An upright air cylinder balances the weight of a cutting machine's ram, and this part carries it on the front of a steel saddle plate, with the rod pointing down through it. From that plate's front face, the cylinder's axis lies 42 mm forward; its end is 75 mm square with a 45 mm spigot and M8 threads on a 56.5 mm square, guide risers on either side leave 84 mm between them, and the ram's back passes 85.5 mm forward. The air presses the cylinder down with 1.3 kN, the rod must run parallel to the ram over 900 mm of travel, and 30 are needed a year.

The force is small but the direction of the rod is critical: any tilt of the seat grows over 900 of travel. So the shelf is laser cut from 20 mm S235 and welded to the plate, and only then is its seat ground, 0.5 deep and square to the risers' seats.

It is 78 wide, 3 clear of each riser, and reaches 81 forward, 4.5 short of the ram. That holds the whole end of the cylinder.

A 46 hole clears the spigot by 0.5 all round, so the flat seat sets the direction and the spigot does not fight it. Four 9 holes take the M8 screws from below. Where it joins the plate the stress is 1,300 × 42/(78 × 20²/6) = 10.5 MPa, so the thickness serves stiffness and the weld.

The part in CadQuery (millimetres):

```python
"""Cylinder shelf. The origin is on the cylinder's axis, level with the ground seat; x points forward, z up, and the saddle plate's front face is at x = -42."""

import cadquery as cq

CLEAR = {3: 3.4, 4: 4.5, 5: 5.5, 6: 6.6, 8: 9, 10: 11, 12: 13.5, 16: 17.5, 20: 22}

PLATE_T = 20  # the shelf before its seat is ground
GRIND, SEAT_PLAY = 0.5, 2
GROUND_T = PLATE_T - GRIND
CYLINDER = dict(size=75, bore=63, length=1071, holes=56.5, spigot=45, rod=20, port=25)  # ISO 15552
CYLINDER_AT = (42, 0, 35)
CYLINDER_SEAT = CYLINDER["size"] + 2 * SEAT_PLAY  # square to the Z risers' seats, so that the rod runs true with the ram

shelf = (
    cq.Workplane("XY", origin=(-CYLINDER_AT[0], 0, -GROUND_T))
    .box(CYLINDER_AT[0] + 39, 78, PLATE_T, centered=(False, True, False))
)
seat = cq.Workplane("XY").rect(CYLINDER_SEAT, CYLINDER_SEAT).extrude(GRIND)

result = (
    shelf.cut(seat)
    .faces("<Z")
    .workplane(origin=(0, 0, 0))
    .hole(CYLINDER["spigot"] + 1)
    .faces("<Z")
    .workplane(origin=(0, 0, 0))
    .rarray(CYLINDER["holes"], CYLINDER["holes"], 2, 2)
    .hole(CLEAR[8])
)
```
